Two heating coils lie side by side in the fibre of a tube furnace. This part joins their ends electrically.

- Coils: FeCrAl wire of 1.2 mm, 10 mm bore, axes parallel, level and 51 mm apart.
- A 6 mm alumina rod runs through each coil, its centre 2 mm above the coil's axis. The joint lies inside the bore, beside the rod on the side toward the other coil, over about 8 mm.
- The coils end 15 mm inside the fibre block's end face. Beyond that face is a pocket 6 mm deep, in which the link crosses over. At mid-span the pocket reaches 2.2 mm from the coils' axes toward the furnace tube and 11.8 mm away from it. The link must not touch its walls.
- Current: 6.8 A. The link should run cooler than the coils; expect about 1000 °C.
- Yearly need: 600.

A plain staple does this job: two legs into the coils and a straight bar across. I bend it from FeCrAl wire, the coils' own alloy, so it welds to them and stands 1000 °C in air.

The wire is 2 mm thick. At 6.8 A it gives off 0.46 Ω/m × 46 A² = 21 W/m, or 0.34 W/cm² of its surface. The coil's 1.2 mm wire carries about 1.6 W/cm², so the link stays cooler. Thicker wire runs out of room: a 2 mm leg against the bore clears the alumina rod by about 0.5 mm, and a 2.5 mm leg would touch it.

The legs are 43 mm apart between centres, 4 mm inward of each coil's axis. Each is 26 mm long to the bar's centre: 8 mm of weld, 15 mm to the block's face and 3 mm into the pocket. That leaves 2 mm between the wire and the pocket's floor. The corners have a centreline radius of 4 mm.

The model, in OpenSCAD:

```openscad
// Long link.

$fn = 96;
eps = 0.01;

BLOCK_L = 250;
ROW_ANGLES = [-57, -30, 30, 57];
ROW_R = 51;
// eight in series: 24.8 m, 32.2 ohm, 1500 W cold and 1450 W hot at 220 V
COIL_WIRE = 1.2;
COIL_D = 11.2;
COIL_PITCH = 2.5;
COIL_TURNS = 88;
COIL_L = COIL_PITCH * COIL_TURNS;
COIL_BORE = COIL_D - COIL_WIRE;
// links and leads, lapped inside the coils' ends, beside the alumina rods
ROD_D = 2;
ROD_BEND = 4;
ROD_LAP = 8;
ROD_OFF = (COIL_BORE - ROD_D) / 2;
ROD_X = BLOCK_L / 2 + 3;
ROD_LEG = ROD_X - COIL_L / 2 + ROD_LAP;
INNER_ROW_Y = ROW_R * cos(ROW_ANGLES[2] - 90);
LONG_SPAN = 2 * (INNER_ROW_Y - ROD_OFF);


// U-shaped rod: legs along -x, joined by a straight on the y axis
module bent_rod(d, radius, leg, span) {
    half = span / 2;

    rotate([90, 0, 0])
        cylinder(d = d, h = span - 2 * radius + 2 * eps, center = true);

    for (side = [0, 1])
        mirror([0, side, 0]) {
            translate([-radius, half - radius, 0])
                rotate_extrude(angle = 90)
                    translate([radius, 0])
                        circle(d = d);
            translate([-leg, half, 0])
                rotate([0, 90, 0])
                    cylinder(d = d, h = leg - radius + eps);
        }
}


bent_rod(ROD_D, ROD_BEND, ROD_LEG, LONG_SPAN);
```
